A tension spring helps to hold up a robot's head, and its lower hook needs an anchorage between two aluminium ears. From the middle plane, the ears' inner faces are at 18 mm and their outer faces at 23 mm on each side. Both have a reamed 4.97 mm hole on one line.

The hook is of 1.1 mm wire and pulls with up to 32 N, square to the holes. When the head leans, the spring also draws up to 25° to one side, and its foot must stay in the middle. The part is pushed in from one side, must stay put without further fixings, and may not stand out beyond the ears. It works dry and indoors. Ten are needed a year.

A plain 5 mm ground rod already has the diameter and finish for a press fit: 0.03 mm of interference in each ear. Only its ends and middle need turning. Stainless steel 303 cuts cleanly and needs no plating that would change the fit.

The length is 45 mm, so each end lies 0.5 mm inside the ear's outer face. Chamfers of 0.5 mm lead it into the first hole and, across the gap, into the second.

A groove 1.6 mm wide holds the 1.1 mm wire in the middle, with 0.5 mm of play. Its floor is 3.4 mm in diameter, the weakest section. Taken as simply supported over 36 mm, the pin sees 32 × 36 / 4 = 288 N mm there, or 75 MPa, well below the steel's yield.

CAD program (build123d, mm):

```python
"""Spring pin. Pressed into both ears; its groove keeps the spring's hook in the middle when the head tilts."""

from build123d import *

SPRING_PIN, SPRING_PIN_L, HOOK_GROOVE = 5, 45, (3.4, 1.6)  # the groove in its middle: diameter and width


def turned(profile):
    """A piece turned about Z from its half section (radius, z)."""
    with BuildPart() as piece:
        with BuildSketch(Plane.XZ):
            with BuildLine():
                Polyline(profile, close=True)
            make_face()
        revolve(axis=Axis.Z)
    return piece.part


(floor, width), r, end = HOOK_GROOVE, SPRING_PIN / 2, SPRING_PIN_L / 2
half = [(floor / 2, width / 2), (r, width / 2), (r, end - 0.5), (r - 0.5, end), (0, end)]

result = turned([(radius, -z) for radius, z in half[::-1]] + half)
```
